- Holds a CD down on its turntable while it spins at up to 500 rpm, and lifts away with the player's lid.
- Datum: spin axis and the disc's upper face, lid shut; mm, upward.
- Turntable: carries the disc out to radius 14.5. Its steel-capped cone, radius 7.5, rises 2.3 above the disc.
- Magnet, 12 diameter x 4: must ride in this part, 0.8 above the steel cap, where it pulls with about 1.3 N.
- Carrier plate in the lid: hole of 33 diameter, underside at 3.3, top at 5.1. It lifts the part when the lid opens, and must not touch it while the disc spins.
- A post above ends at 9.8.
- One for each player, 100,000 a year.

The clamp spins with the disc, so it is round, light and free of everything but disc and magnet. It is a turned shape in ABS, moulded with the parting line under its flange.

An annular face from radius 8.2 to 14.8 presses the disc against the turntable. Inside it a hollow of radius 8 takes the cone. The magnet is glued in a pocket above, with its face 3.1 mm over the disc: 3.1 - 2.3 = 0.8 mm from the steel.

The neck, radius 15, has 1.5 mm of room all round in the plate's hole. The flange, radius 19, cannot fall through. With the lid shut its underside is 6 mm above the disc, 0.9 clear of the plate, so nothing rubs. When the lid rises, the plate takes up that gap and pulls the magnet off.

The top is 8.3 mm up, 1.5 below the post. A groove from above keeps the walls near 1.4 mm.

The part in OpenSCAD (millimetres):

```openscad
// Disc clamp. Its underside meets the label side of a disc; the cone of the turntable enters its hollow, under the magnet.

$fn = 96;

// 0.8 over the turntable's steel cap it clamps the disc with 1.3 N
MAGNET_D = 12;
MAGNET_T = 4;
MAGNET_Z = 3.1;

r = MAGNET_D / 2 + 0.1;
roof = MAGNET_Z + MAGNET_T;

// A turned shape about z, from points [radius, z].
module spun(points) {
    rotate_extrude() polygon(points);
}

module clamp() {
    spun([
        [0, roof], [r, roof], [r + 0.05, 3.4], [8, 3.4],
        [8.2, 0], [14.8, 0], [15, 6], [19, 6],
        [19, 7.4], [13.6, 7.4], [13.4, 1.4], [9.6, 1.4],
        [9.4, 4.7], [r + 1.4, 4.7], [r + 1.3, roof + 1.2], [0, roof + 1.2]
    ]);
}

clamp();
```
